- Holds the lower end of the gas strut that lifts an engine bonnet.
- It stands on a flat steel deck. The strut's pivot is 61 mm above the deck.
- The strut ends in a stud with a flat face and an M8 thread 11.5 mm deep. The face is 18 mm to one side of the strut's centre line, and an M8 × 16 screw comes through from the far side.
- Force: the strut pushes with 250 N. It is also the bonnet's stop: the open bonnet leans past its balance and pulls on the strut with about 360 N, and with more for a moment if it is flung open. The strut rises only about 9° from the deck with the bonnet shut or open.
- Engine bay: warm, oily, some vibration.
- Quantity: 150 a year.

With 360 N at 61 mm, the foot sees only 22 N m. The strut's centre line runs 21 mm beside the middle of the plate, so the same pull twists the eye with 7.6 N m. That makes about 20 MPa, a tenth of what S355 bears in shear, and leaves room for a jolt, so strength hardly matters. The screw sets the thickness. Through 6 mm plate, an M8 × 16 leaves 10 mm of thread in a stud that is tapped 11.5 mm deep: it holds well and doesn't bottom.

The lug is a flat laser-cut piece of S355, welded upright to the deck. An eye of 16 mm radius surrounds a 9 mm hole, and straight flanks widen to a foot 110 mm long. The strut pushes and pulls nearly level, along the plate, and the long foot takes both in its stiff direction. No fold or machining is needed.

CAD program (CadQuery, mm):

```python
"""Strut lug. The origin is on the strut's pivot, midway through the plate; X points up from the deck, Y along the foot."""

import math
import cadquery as cq

DECK_T = 6
DECK_Z = 845
DECK_TOP = DECK_Z + DECK_T
STRUT_FOOT_Z = 912
CLEAR = {3: 3.4, 4: 4.5, 5: 5.5, 6: 6.6, 8: 9, 10: 11, 12: 13.5, 14: 15.5, 16: 17.5}

foot = DECK_TOP - STRUT_FOOT_Z

# Where the straight flanks touch the round end
turn = math.atan2(55, foot) - math.acos(16 / math.hypot(foot, 55))
x, y = 16 * math.cos(turn), 16 * math.sin(turn)

lug = (
    cq.Workplane("XY")
    .moveTo(foot, -55)
    .lineTo(x, -y)
    .threePointArc((16, 0), (x, y))
    .lineTo(foot, 55)
    .close()
    .extrude(DECK_T / 2, both=True)
    .faces(">Z")
    .workplane(origin=(0, 0, 0))
    .hole(CLEAR[8])
)

result = lug
```
